A pool robot's propeller pushes filtered water up and out through its top. This part surrounds the propeller and leads the stream to the outlet.

Datum: the tops of four bosses on the motor housing; heights upward, on the propeller's axis.

- Bosses: 7.3 mm across, on a 56 mm circle, with 2.9 mm holes for 3.5 mm screws.
- The housing under them is only 66 mm across, and water enters round it.
- Propeller: 71 mm across, blades from 8 to 22 mm high, 2,800 rpm. Keep at least 1 mm clear of it.
- Outlet collar in the removable top shell: bore 80 mm, from 27 mm upward. The shell must lift off without touching any screws here.
- The outlet grille's lower edge is at 35.3 mm.
- Pressure difference: 5 kPa.
- Chlorinated water up to 35 °C.
- Annual quantity 40,000.

Leakage past the blade tips costs flow, so the bore follows the propeller closely. It is 73.6 mm at the foot and opens by draft to 74.3 mm at the top, which leaves about 1.4 mm round the blades.

The load is slight, so plain PP is enough, injection moulded with a wall that thins from 3 mm to 2.3 mm at the top. All draft runs one way, and the whole shape lies in one half of the mould.

The bosses stand inside the duct's wall, because the housing is narrower than the propeller. Four ears therefore reach inward from the foot. They are 3 mm thick, and with the screw heads on them they end 2 mm below the blades. A flange, 86 mm across, stiffens the foot.

The duct is 34.9 mm high. Its top slips 8 mm into the collar with about 0.5 mm a side, so the shell lifts straight off.

The part in CadQuery (millimetres):

```python
"""Pump duct."""

import math
import cadquery as cq

DRAFT = 0.6
SMALL_CLEAR = 3.9
SMALL_BOSS = 7.6
DUCT_D, DUCT_Z, DUCT_TOP, DUCT_PCD, DUCT_FOOT = 74, 151.5, 186.4, 56, 3


def lean(height, degrees=DRAFT):
    return abs(height) * math.tan(math.radians(degrees))


def turned(*profile):
    """Revolves (radius, z) corners about z."""
    return cq.Workplane("XZ").polyline(profile).close().revolve(360, (0, 0, 0), (0, 1, 0))


def ring(bore_d, d, z0, z1, draft=DRAFT):
    """A round wall that thins from z0 to z1."""
    e = lean(z1 - z0, draft)
    return turned((bore_d / 2, z0), (d / 2, z0), (d / 2 - e, z1), (bore_d / 2 + e, z1))


h = DUCT_TOP - DUCT_Z
duct = ring(DUCT_D - 0.4, DUCT_D + 5.6, 0, h)
duct = duct.union(ring(DUCT_D, DUCT_D + 12, 0, DUCT_FOOT))

outline = cq.Sketch().rect(16, SMALL_BOSS + 1).vertices().fillet(4).reset()
block = (
    cq.Workplane("XY", origin=(DUCT_PCD / 2 + 3.6, 0, 0))
    .placeSketch(outline)
    .extrude(DUCT_FOOT, taper=DRAFT)
)
for angle in (45, 135, 225, 315):
    duct = duct.union(block.rotate((0, 0, 0), (0, 0, 1), angle))

bores = (
    cq.Workplane("XY")
    .polarArray(DUCT_PCD / 2, 45, 360, 4)
    .circle(SMALL_CLEAR / 2)
    .extrude(DUCT_FOOT)
)
duct = duct.cut(bores)

result = duct
```
